Owners fill the small water tank of a robot vacuum through a round hole and need something to close it with. The hole is 16 mm in diameter and 5 deep, in a hard plastic top. Round it the top is sunk by 1.2, over a circle of 23.8, with a bay on one side that reaches 19.8 from the centre and is at least 8.8 wide. The robot's lid closes just above, so nothing may stand out of the recess.

A pump draws water from the tank's floor, so air must get in as the level falls. With the tank upside down, 48 mm of water stand on the closure, and some 55 mm when a full tank is stood on the end nearest the hole. It shouldn't drip. Wet fingers must get it out. 100,000 a year.

Silicone seals by its own stretch and stands years of water, so the plug is one moulded piece with no separate ring.

Its skirt is 16.5 across in the 16 hole, about 1.8 thick and hollow inside, so it gives way easily by hand. The lower end tapers to 15 to find the hole. A flange 21 across and 1 thick stops it and lies 0.2 below the surface, clear of the lid. On one side the flange runs out into a tab, which reaches 17 from the centre, for wet fingers to lift. It lies on the floor of the recess, with a gap of 2.8 at its end; a flat tab would leave none beneath, and they couldn't get hold of it. The last 3 of its underside are therefore bevelled, to 0.6 high at the tip, so that a nail slips under and lifts it.

Air comes in through a 0.5 hole in the middle. Surface tension holds clean water back there up to 4 × 0.072 / 0.0005 = 576 Pa, or 59 mm of water. That covers a tank turned upside down, and also the 55 of a full one stood on the end nearest the hole. A 0.6 hole would hold only 4 × 0.072 / 0.0006 = 480 Pa, or 49 mm, and the tank on its end might drip. The smaller hole clogs a little sooner, which I accept. Soap in the water would lower the limit, so drips with detergent have to be tested.

CAD program (CadQuery, mm):

```python
"""Tank plug."""

import math
import cadquery as cq

FILLER_D = 16

r = FILLER_D / 2
plug = (
    cq.Workplane("XZ")
    .polyline([(0, 1), (r + 2.5, 1), (r + 2.5, 0), (r + 0.25, 0), (r + 0.25, -3.6), (r - 0.5, -4.4), (r - 1.6, -4.4), (r - 1.5, -0.4), (0, -0.4)])
    .close()
    .revolve(360, (0, 0), (0, 1))
)

# the tab that it is pulled by: its sides touch discs of radius 4 and 3, 6 apart
ny = -(4 - 3) / 6
nx = math.sqrt(1 - ny**2)
tab = (
    cq.Workplane("XY")
    .moveTo(4 * nx, -r + 4 * ny)
    .lineTo(3 * nx, -r - 6 + 3 * ny)
    .threePointArc((0, -r - 6 - 3), (-3 * nx, -r - 6 + 3 * ny))
    .lineTo(-4 * nx, -r + 4 * ny)
    .close()
    .extrude(1)
)
plug = plug.union(tab)

# a nail slips under the tab here
nail = cq.Workplane("YZ").polyline([(-r - 6, 0), (-r - 10, 0), (-r - 10, 0.8)]).close().extrude(4, both=True)
plug = plug.cut(nail)

# lets air in; a wider hole would drip when the tank stands on end
plug = plug.cut(cq.Workplane("XY", origin=(0, 0, -1)).circle(0.5 / 2).extrude(2))

result = plug
```
